Inside a robot screwdriver one member ties the arm coupling, a linear rail and two end plates together. It is that member.

Datum: coupling centre on the member's back face; x across, y along the tool, z toward the spindle (mm).

- Coupling: a Ø60 boss on the back, with four M4 screws at (±10, ±11.5) that reach to z = 7.5, and Ø4 dowels at (2, ±12).
- Rail: 12 wide, 132 long, its base at z = 8 and its middle at y = -6; five M3 screws at 25 pitch. Its +x side is the reference.
- End plates at y = -73 and y = 61, each with M4 screws at x = ±14 and Ø3 dowels at x = ±7, all at z = 4.5.
- Four leads, up to Ø1.6, come through the boss at (4, -21.3) and leave past the +x edge.
- The housing leaves 48 of width at the back face.
- Loads: 5 N m about y; 45 N along y at the spindle, z = 70.
- 1,000 a year.

Everything that must line up meets here, so it is one bar of 6061-T6, milled, with no joint between coupling and rail.

It is 134 mm long and 9 thick. Counting only the 22 mm beside the wire groove, 8 mm thick, twisting gives 5,000 / (0.26 × 22 × 8²) = 14 MPa. The 45 N push, 65 mm away, bends it with 2.9 N m, or about 12 MPa. Stress is no issue; the thickness serves stiffness and gives the M4 screws 7.5 mm of thread.

Round the coupling it widens to 44 mm over a length of 56, to give the boss a broad footing, and stays 2 mm clear of the housing a side.

The rail lies in a seat 1 mm deep and 12.2 wide. It is pushed against the +x wall as it is screwed down, so the other wall can stand 0.2 mm clear.

A groove 7 wide and 3.5 deep in the back leads the wires out to the edge under the boss.

The model, in CadQuery:

```python
"""Spine."""

import cadquery as cq

PITCH = {2: 0.4, 2.5: 0.45, 3: 0.5, 4: 0.7, 5: 0.8, 6: 1}
TIGHT, EASY = -0.02, 0.02  # reamed holes for a pressed and for a sliding dowel
COUPLING_Z = 153
COUPLING_SCREWS = [(x, y) for x in (-10, 10) for y in (-11.5, 11.5)]
COUPLING_DOWELS = [(2, -12), (2, 12)]
PLUG_AT = 21.3  # the leads come through the boss at y = -PLUG_AT
WIRE_SLOT = [(-4, PLUG_AT), (4, PLUG_AT)]
SPINE_Z = 80
REAR_PLATE_Z = 214
SPINE_X, SPINE_T, SPINE_W, SPINE_WAIST, SPINE_PAD_L = -70, 9, 44, 36, 56
SPINE_SCREWS = [(SPINE_X + SPINE_T / 2, y) for y in (-14, 14)]
SPINE_DOWELS = [(SPINE_X + SPINE_T / 2, y) for y in (-7, 7)]
WIRE_HOLE_D = 7
WIRE_GROOVE_DEPTH = 3.5
RAIL_X = -62
RAIL_W = 12
RAIL_PITCH = 25
RAIL_ROOM = 0.2  # the rail is pushed against one wall of its seat as it is screwed down; the other wall stands so far clear
RAIL_Z = (SPINE_Z + REAR_PLATE_Z) / 2
RAIL_SCREWS_Z = [RAIL_Z + k * RAIL_PITCH for k in range(-2, 3)]


def drilled(body, plane, points, d, depth):
    return body.copyWorkplane(cq.Workplane(plane)).pushPoints(points).hole(d, depth)


def seat(body, plane, points, d, depth, lead_in):
    """A bore with a lead-in at its mouth."""
    return body.copyWorkplane(cq.Workplane(plane)).pushPoints(points).cskHole(d, d + 2 * lead_in, 90, depth)


def tapped(body, plane, points, size, depth):
    """A blind thread, drilled three pitches deeper."""
    body = drilled(body, plane, points, size - PITCH[size], depth + 3 * PITCH[size])
    return drilled(body, plane, points, size, depth)


def reamed(body, plane, points, d, depth):
    """A blind dowel hole; its pilot runs on under the reamer."""
    body = drilled(body, plane, points, round(d) - 0.2, depth + 0.6)
    return seat(body, plane, points, d, depth, 0.3)


def patch(x0, x1, y0, y1, z0, z1):
    return cq.Workplane("XY").box(x1 - x0, y1 - y0, z1 - z0, centered=False).translate((x0, y0, z0))


def spine_blank():
    """x across the spine, y along it from the middle of the coupling."""
    return (
        patch(-SPINE_WAIST / 2, SPINE_WAIST / 2, SPINE_Z - COUPLING_Z, REAR_PLATE_Z - COUPLING_Z, 0, SPINE_T)
        .union(cq.Workplane("XY").box(SPINE_W, SPINE_PAD_L, SPINE_T, centered=(True, True, False)))
        .edges("|Z")
        .edges(
            cq.selectors.BoxSelector(
                (-SPINE_W / 2 + 1, -SPINE_PAD_L / 2 - 1, -1),
                (SPINE_W / 2 - 1, SPINE_PAD_L / 2 + 1, SPINE_T + 1),
            )
        )
        .fillet(3.5)
    )


def wire_groove():
    """The supply leads lie in it, and leave round the spine's edge."""
    x0, x1 = WIRE_SLOT[1][0], SPINE_W
    return (
        cq.Workplane("XY")
        .center((x0 + x1) / 2, -PLUG_AT)
        .slot2D(x1 - x0 + WIRE_HOLE_D, WIRE_HOLE_D)
        .extrude(WIRE_GROOVE_DEPTH)
    )


def rail_seat():
    """Its datum wall is the one at +x, the rail's reference side."""
    return patch(
        -RAIL_W / 2 - RAIL_ROOM,
        RAIL_W / 2,
        SPINE_Z - COUPLING_Z - 5,
        REAR_PLATE_Z - COUPLING_Z + 5,
        RAIL_X - SPINE_X,
        SPINE_T,
    )


top = cq.Plane((0, 0, SPINE_T), (1, 0, 0), (0, 0, 1))
below = cq.Plane((0, 0, 0), (1, 0, 0), (0, 0, -1))
ends = [
    cq.Plane((0, end, SPINE_T / 2), (1, 0, 0), (0, out, 0))
    for end, out in ((SPINE_Z - COUPLING_Z, -1), (REAR_PLATE_Z - COUPLING_Z, 1))
]

spine = spine_blank().cut(rail_seat())
for points, d in ([(0, z - COUPLING_Z) for z in RAIL_SCREWS_Z], 3), (COUPLING_SCREWS, 4):
    spine = drilled(spine, top, points, d, SPINE_T)
spine = spine.cut(wire_groove())
spine = reamed(spine, below, [(x, -y) for x, y in COUPLING_DOWELS], 4 + EASY, 5.5)
for end in ends:
    spine = tapped(spine, end, [(y, 0) for _, y in SPINE_SCREWS], 4, 10)
    spine = reamed(spine, end, [(y, 0) for _, y in SPINE_DOWELS], 3 + TIGHT, 5)

result = spine
```
